- Seals the seam between the cover and the lower shell of a wall-side valve actuator, to IP66, for years outdoors at 0 to 50 °C.
- The seam follows a 148 × 71 mm oval. All offsets run inward from that outline, and are measured at its ends and at the middle of its sides. In between, they and the widths below are up to 5% smaller.
- The cover's groove lies from 1.2 to 2.7 mm in. It is 3.1 mm deep and narrows from 1.50 mm at the mouth to 1.38 mm at the floor.
- The shell's tongue lies from 1.43 to 2.47 mm in and enters the groove by 1.2 mm when the seam is shut.
- Only four small screws, at the corners of a 69 × 46 mm rectangle, pull the seam together, so the closing force must stay low.
- The cover is turned groove down for fitting; the seal must not drop out or tip over.
- 20,000 a year.

With the seam shut, 3.1 - 1.2 = 1.9 mm of height is left. A ring 2.4 mm high is squeezed by 0.5 mm, or 21%, enough to seal without a hard pull on four screws far apart. Silicone keeps its spring outdoors, and moulding gives the closed oval without a joint.

Rubber doesn't compress, so it needs somewhere to go. The ring is 1.04 mm wide, as wide as the tongue, and its plain section of 2.5 mm² fills about 93% of the 2.7 mm² left in the groove.

A ring that narrow would tip over and fall out. So 44 round beads, 1.52 mm across and about 8 mm apart, stand along its centreline. They are slightly tight in the groove, hold the ring upright and let it be pressed in by hand. Through the middle of a bead the section is 3.6 mm², more than the 2.7 mm² left, so rubber must move along the ring and into the 0.2 mm gaps beside the tongue. Averaged along the ring, the beads raise the fill to about 97%, without counting those gaps.

The model, in CadQuery:

```python
"""Seam gasket."""

import math
import cadquery as cq

plan_x, plan_a, plan_b, plan_full = -2.2, 74, 35.5, 0.2
groove = (1.2, 2.7)
tongue = (1.43, 2.47)
gasket_h = 2.4
gasket_beads, bead_d = 44, 1.52  # they hold the gasket upright in its groove


def ring(points, cut=3):
    """A smooth closed curve, as two splines that meet cut points before and after the first."""
    count = len(points)
    at = lambda k: cq.Vector(points[k % count])
    way = lambda k: ((at(k + 1) - at(k - 1)) * 8 - at(k + 2) + at(k - 2)) * (1 / 12)
    edges = []
    for span in (range(-cut, cut + 1), range(cut, count - cut + 1)):
        steps = len(span) - 1
        edges.append(
            cq.Edge.makeSpline(
                [at(k) for k in span],
                tangents=[way(k) * steps for k in (span[0], span[-1])],
                parameters=[k / steps for k in range(len(span))],
                scale=False,
            )
        )
    return cq.Wire.assembleEdges(edges)


def plan_points(ends=0.0, sides=None, count=32):
    a, b = plan_a - ends, plan_b - (ends if sides is None else sides)
    angles = [math.pi * (1 + 2 * k / count) for k in range(count)]
    return [(plan_x + a * math.cos(t), b * math.sin(t) * (1 + plan_full * math.cos(t) ** 4)) for t in angles]


def oval(z, ends=0.0, sides=None):
    """The housing's outline at height z, drawn in at its ends and sides."""
    return ring([(x, y, z) for x, y in plan_points(ends, sides)])


gasket = cq.Workplane(
    obj=cq.Solid.extrudeLinear(oval(0, tongue[0]), [oval(0, tongue[1])], cq.Vector(0, 0, gasket_h))
)

middle = oval(0, sum(groove) / 2)
beads = (
    cq.Workplane("XY")
    .pushPoints([middle.positionAt((k + 0.5) / gasket_beads) for k in range(gasket_beads)])
    .circle(bead_d / 2)
    .extrude(gasket_h)
)

result = gasket.union(beads)
```
